We need an elbow that turns a piston rod's vertical stroke into a jaw's horizontal one, at exactly 1:1 over the full 6 mm. The pivot is the datum: a fixed, greased 3 mm pin in a slot 6.1 mm wide. The rod's axis is 13.5 mm to one side. The rod has a groove 5 mm high with a neck of 3 mm radius, and moves 3 mm above and below the pivot's height. The jaw has a pocket 5 mm wide with its roof 10.8 mm above the pivot, and moves 3 mm to either side of it. Round the pivot a radius of 3.65 mm is free. The rod presses with up to 424 N, a million cycles a year, or now and then with all its 1,272 N on one lever. Make 4,500 a year.

Two equal arms at a right angle give the ratio: each tip moves by 9 mm × sin of the swing, so both always travel alike. For 3 mm either way the lever swings 19.5°.

The tips are round, 4.94 mm across, and have 0.06 mm of play in their 5 mm slots. I cut them flat 1 mm past their centres. A full round would reach 11.5 mm from the pivot and hit the rod's neck at 10.5 and the pocket's roof at 10.8.

The hub has a radius of 3.5 mm round a 3.03 mm bore. The arms taper from it towards the tips, as the bending moment does. The weakest section lies about 3.5 mm from a tip's centre, where the arm is 4 mm wide and 6 thick: 424 N gives 93 MPa there, and 1,272 N gives 280.

Wear decides the material: 16MnCr5, milled from flat bar, thinly case hardened, with bore and side faces ground. The core stays tough.

CAD program (CadQuery, mm):

```python
"""Lever."""

from math import asin, cos, degrees, radians, sin, sqrt
import cadquery as cq

LEAD_IN = 0.3  # chamfer at the mouth of a seat
PIVOT_D = 3
LEVER_ARM, LEVER_T, HUB_R, WAIST_R, LEVER_FILLET = 9, 6, 3.5, 0.9, 1.6
TIP_SLOT, TIP_NOSE = 5, 1
TIP_PLAY = 0.06  # tips that are finish milled with their bore need more than the 0.02 of wire-cut ones
TIP_D, LEVER_BORE = TIP_SLOT - TIP_PLAY, PIVOT_D + 0.03


def polar(radius, angle, side=0):
    """The point at that radius along a direction, and that far to its left."""
    c, s = cos(radians(angle)), sin(radians(angle))
    return (radius * c - side * s, radius * s + side * c)


def lever_blank(inner_r=LEVER_FILLET):
    """Pivot at the origin; the jaw's tip lies along +Y and the rod's along -X."""
    lean = degrees(asin((HUB_R - WAIST_R) / LEVER_ARM))
    tip_r, nose = TIP_D / 2, LEVER_ARM + TIP_NOSE
    hub_x, hub_y = polar(HUB_R, lean)
    neck_x, neck_y = polar(WAIST_R, lean, side=-sqrt(tip_r**2 - WAIST_R**2))
    neck_y += LEVER_ARM
    nose_x = sqrt(tip_r**2 - TIP_NOSE**2)
    blank = (
        cq.Workplane("XY")
        .moveTo(hub_x, hub_y)
        # jaw arm
        .lineTo(neck_x, neck_y)
        .threePointArc((tip_r, LEVER_ARM), (nose_x, nose))
        .lineTo(-nose_x, nose)
        .threePointArc((-tip_r, LEVER_ARM), (-neck_x, neck_y))
        .lineTo(*polar(HUB_R / cos(radians(45 - lean)), 135))
        # rod arm
        .lineTo(-neck_y, neck_x)
        .threePointArc((-LEVER_ARM, tip_r), (-nose, nose_x))
        .lineTo(-nose, -nose_x)
        .threePointArc((-LEVER_ARM, -tip_r), (-neck_y, -neck_x))
        .lineTo(-hub_y, -hub_x)
        # hub
        .threePointArc(polar(HUB_R, -45), (hub_x, hub_y))
        .close()
        .extrude(LEVER_T / 2, both=True)
    )
    necks = blank.edges("|Z").filter(lambda e: HUB_R + 0.1 < e.Center().Length < LEVER_ARM)
    return necks.fillet(inner_r)


lever = (
    lever_blank()
    .cut(cq.Workplane("XY").circle(LEVER_BORE / 2).extrude(LEVER_T, both=True))
    .edges("%CIRCLE")
    .filter(lambda e: abs(e.radius() - LEVER_BORE / 2) < 1e-4)
    .chamfer(LEAD_IN)
)

result = lever
```
